A micro servo needs 20,000 first-stage wheels a year. The wheel takes drive from a 7-tooth motor pinion, module 0.3, 20°, shifted +0.6, on an axis 5.1 mm away; the ratio is 27:7. It sits fixed on a steel pinion whose turned-down teeth measure 2.02 mm across from 0.2 to 0.9 mm above the gear deck, with full-height teeth above as a shoulder. Another wheel passes over it 1.2 mm above the deck, and the surrounding metal leaves a circle of 8.58 mm. The joint carries about 9 N mm at stall, at up to 5,700 rpm free, in grease.

At 9 N mm the tooth force is only 9 / 4.05 = 2.2 N, so brass serves and is quick to turn and hob. Twenty-seven teeth with a shift of -0.6 suit the pinion at 5.1 mm centres and give an outside diameter of 8.34 mm. That leaves at least 0.12 mm all round.

The wheel is 0.7 mm wide, filling the seat and leaving 0.3 mm below the wheel that passes over it. Its 2.0 mm bore presses onto the 2.02 mm stubs; this grip alone carries the torque. A small countersink on the shoulder side leads the stubs in. The teeth are thinned for 0.04 mm backlash, whose effect at the output is small after the later reductions.

CAD program (CadQuery, mm):

```python
"""First wheel. Origin in the middle of its underside, 0.2 mm above the gear deck; the shoulder side is up."""

import math
import cadquery as cq

LEAD_IN = 0.2
STAGES = [(0.3, 7, 27, 0.04), (0.3, 7, 27, 0.03), (0.3, 7, 27, 0.025), (0.3, 8, 29, 0.015)]
PRESSURE_ANGLE, SHIFT, TOPPING = 20, 0.6, 0.2
WHEEL_W, WHEEL_BORE = (0.7, 0.9, 1.4), (2, 2, 2.5)  # first, second and third wheel


def polar(radius, angle):
    return radius * math.cos(math.radians(angle)), radius * math.sin(math.radians(angle))


def tip_d(module, teeth, shift):
    """Pinions are topped, so that their shifted teeth keep a land."""
    return module * (teeth + 2 + 2 * shift - (2 * TOPPING if shift > 0 else 0))


def wheel_of(stage):
    return STAGES[stage][0], STAGES[stage][2], -SHIFT, STAGES[stage][3]


def gear_outline(module, teeth, shift, backlash):
    """Involute spur teeth, the first one on +x."""
    alpha = math.radians(PRESSURE_ANGLE)
    base, tip, root = module * teeth / 2 * math.cos(alpha), tip_d(module, teeth, shift) / 2, module * (teeth / 2 - 1.25 + shift)
    foot = max(base, root)
    middle = (3 * foot + tip) / 4
    pitch = 360 / teeth

    def flank(radius, side, angle):
        roll = math.acos(min(base / radius, 1))
        half = (math.pi / 2 + 2 * shift * math.tan(alpha) - backlash / module) / teeth + math.tan(alpha) - alpha - math.tan(roll) + roll
        return polar(radius, angle + side * math.degrees(half))

    outline = cq.Workplane("XY").moveTo(*flank(root, -1, 0))
    for i in range(teeth):
        angle = i * pitch
        if foot > root:
            outline = outline.lineTo(*flank(foot, -1, angle))
        for start, end in ((foot, middle), (middle, tip)):
            outline = outline.threePointArc(flank((3 * start + 2 * end) / 5, -1, angle), flank(end, -1, angle))
        outline = outline.threePointArc(polar(tip, angle), flank(tip, 1, angle))
        for start, end in ((middle, tip), (foot, middle)):
            outline = outline.threePointArc(flank((3 * start + 2 * end) / 5, 1, angle), flank(start, 1, angle))
        if foot > root:
            outline = outline.lineTo(*flank(root, 1, angle))
        outline = outline.threePointArc(polar(root, angle + pitch / 2), flank(root, -1, angle + pitch))
    return outline.close()


gear = 0
bore = WHEEL_BORE[0]

result = (
    gear_outline(*wheel_of(gear))
    .extrude(WHEEL_W[gear])
    .faces(">Z")
    .workplane(origin=(0, 0, WHEEL_W[gear]))
    .cskHole(bore, WHEEL_BORE[gear] + LEAD_IN, 90)
)
```
